Inside a small motor two ball bearings sit 9.5 mm apart, and this ring keeps their inner rings, 8.2 mm across, at exactly that distance while it turns with them at up to 4,500 rpm. It lies within a fixed sleeve of 11 mm bore and equal length that spaces the outer rings. That sleeve is 12.7 mm outside and lies loose in the bearings' 12.99 mm seat, so it can sit 0.15 mm off the axis. The bearings are pressed in first with the ring already between them, out of reach; only then is a 5.99 mm shaft with a 0.3 mm chamfer slid in by hand from above. Up to 37 N may pass along it, and 800 are needed a year.

The hard moment for this ring is assembly. A plain tube 8 mm across could drop 1.5 mm off centre in the 11 mm bore, and the shaft would then meet its end face. So it has a collar, 10.3 mm across and 2 mm wide, which holds it within 0.35 mm of the fixed sleeve's middle, and so within 0.5 mm of the axis. The shaft's chamfer and a 0.3 mm lead-in at the top of the bore do the rest: together they catch 0.65 mm.

Once the shaft is in, the 6.1 mm bore centres the ring within 0.05 mm, and the collar must run clear of the fixed sleeve. A collar of 10.6 mm would hold the ring closer for the shaft, but could rub: the ring's 0.05 mm and that sleeve's 0.15 mm would use up its whole gap of 0.2 mm. At 10.3 mm the gap is 0.35 mm, which leaves 0.15 mm free.

It is turned, drilled and parted from 6061 bar, then faced to the fixed sleeve's 9.5 mm, since the match of the two lengths is what keeps the bearings free of a lasting load along the shaft. The 8 mm outside stays within the inner rings, so it can't rub on the shields. At 37 N its 21 mm² carry under 2 MPa.

The part in build123d (millimetres):

```python
"""Shaft sleeve."""

from build123d import *

SLIP = 0.1  # the drilled bore is so much wider than the shaft's nominal 6 mm
BEARING = (6, 13, 5)  # 686
BEARING_TOP = 19.5
DISTANCE_SLEEVE = (12.7, BEARING_TOP - 2 * BEARING[2])  # between the outer rings
SHAFT_WASHER = (8, 1.5)
SLEEVE_COLLAR = (10.3, 2, 2)  # diameter, width, z: it keeps the sleeve between the inner rings in line until the shaft is in, then runs clear of the fixed sleeve
SHAFT_EDGE = 0.3
UP = (Align.CENTER, Align.CENTER, Align.MIN)
DOWN = (Align.CENTER, Align.CENTER, Align.MAX)


def drill(places, d, depth):
    """Holes that go down from each place."""
    with Locations(*places):
        Cylinder(d / 2, depth, align=DOWN, mode=Mode.SUBTRACT)


def sink(places, d, mouth):
    """A 90 degree countersink or lead-in on a hole of diameter d."""
    with Locations(*places):
        Cone(d / 2 - 0.1, mouth / 2, (mouth - d) / 2 + 0.1, align=DOWN, mode=Mode.SUBTRACT)


length = DISTANCE_SLEEVE[1]
with BuildPart() as sleeve:
    Cylinder(SHAFT_WASHER[0] / 2, length, align=UP)
    with Locations((0, 0, SLEEVE_COLLAR[2])):
        Cylinder(SLEEVE_COLLAR[0] / 2, SLEEVE_COLLAR[1], align=UP)
    drill([(0, 0, length)], BEARING[0] + SLIP, length)
    sink([(0, 0, length)], BEARING[0] + SLIP, BEARING[0] + SLIP + 2 * SHAFT_EDGE)

result = sleeve.part
```
